A camera lens's optical block slides into a carrier ring and must be drawn down tight from behind without turning. This part does the drawing. Distances run rearward from the carrier's inner shoulder.

- Carrier: shoulder with a 31.5 mm bore, at the bottom of a 34 mm hollow.
- Block: M31 x 0.5 male thread, beginning 0.4 mm ahead of the shoulder and ending at 4.5 mm; behind it a plain tail, 30.2 mm across, to 8.5 mm; then a light baffle, 27.4 mm across, projecting further. All of these shift up to 1 mm either way when infinity is set.
- A fixed ring with a 32 mm bore begins at 12 mm.
- The tool comes from behind, through a 31 mm hole.
- The part must be unable to fall out through the rear while the block is absent.
- It holds about 0.2 kg without play.

Yearly need: 10,000.

The tool's 31 mm hole is no wider than the thread to be turned, so a plain nut would offer the spanner nothing to grip. I extend the nut rearward and turn its end inward: a flange 1.5 mm thick with a 28.5 mm bore. Its two slots, 1.5 mm wide and 0.8 mm deep, show 1.25 mm a side inside the hole, and the baffle still passes.

The outside is 33.4 mm, free in the hollow but too big for the fixed ring's 32 mm bore, so the part is captive. It ends at 11.3 mm, short of that ring.

The thread fills the first 4.5 mm, and at either end of the adjustment more than 3 mm engages. Behind it the bore is relieved to 31.2 mm, up to the flange at 9.8 mm. The tail can come back to 9.5 mm, so it never touches.

The load is light: turned 6061-T6, slotted and anodised black.

The model, in CadQuery:

```python
"""Lock ring. It lies captive between the carrier and the fixed ring, and a tube spanner reaches its slots through the 31 mm hole.
The carrier's inner shoulder is at z = 16.5 and the rear is toward -z, so a place d mm behind the shoulder is at z = 16.5 - d."""

import cadquery as cq

EDGE, SMALL_EDGE = 0.3, 0.15
RELIEF = 0.9
SPANNER_W, SPANNER_DEPTH = 1.5, 0.8  # the two slots for the spanner
BARREL_D = 51
HOLLOW_TO = 16.5
LOCK_THREAD = 31
LOCK_THREAD_FROM = 12
LOCK_D, LOCK_BORE, LOCK_FROM, LOCK_FLOOR = 33.4, 28.5, 5.2, 6.7


def undercut(d, floor, width=RELIEF):
    """The corners of a nut's run-out groove, down to its floor."""
    return [(d, floor + width), (d + 0.2, floor + width), (d + 0.2, floor)]


LOCK_RING = [
    (LOCK_BORE, LOCK_FROM), (LOCK_D, LOCK_FROM), (LOCK_D, HOLLOW_TO), (LOCK_THREAD, HOLLOW_TO),
    *undercut(LOCK_THREAD, LOCK_FLOOR, LOCK_THREAD_FROM - LOCK_FLOOR), (LOCK_BORE, LOCK_FLOOR)]

slots_at = LOCK_FROM

ring = (
    cq.Workplane("XZ")
    .polyline([(d / 2, z) for d, z in LOCK_RING])
    .close()
    .revolve(360, (0, 0, 0), (0, 1, 0))
)
ring = ring.faces("<Z").edges(cq.selectors.RadiusNthSelector(0)).chamfer(SMALL_EDGE)
ring = ring.faces("<Z").edges(cq.selectors.RadiusNthSelector(-1)).chamfer(EDGE)
ring = ring.faces(">Z").edges(cq.selectors.RadiusNthSelector(-1)).chamfer(SMALL_EDGE)

slots = cq.Workplane("XY", origin=(0, 0, slots_at)).box(BARREL_D, SPANNER_W, 2 * SPANNER_DEPTH)

result = ring.cut(slots)
```
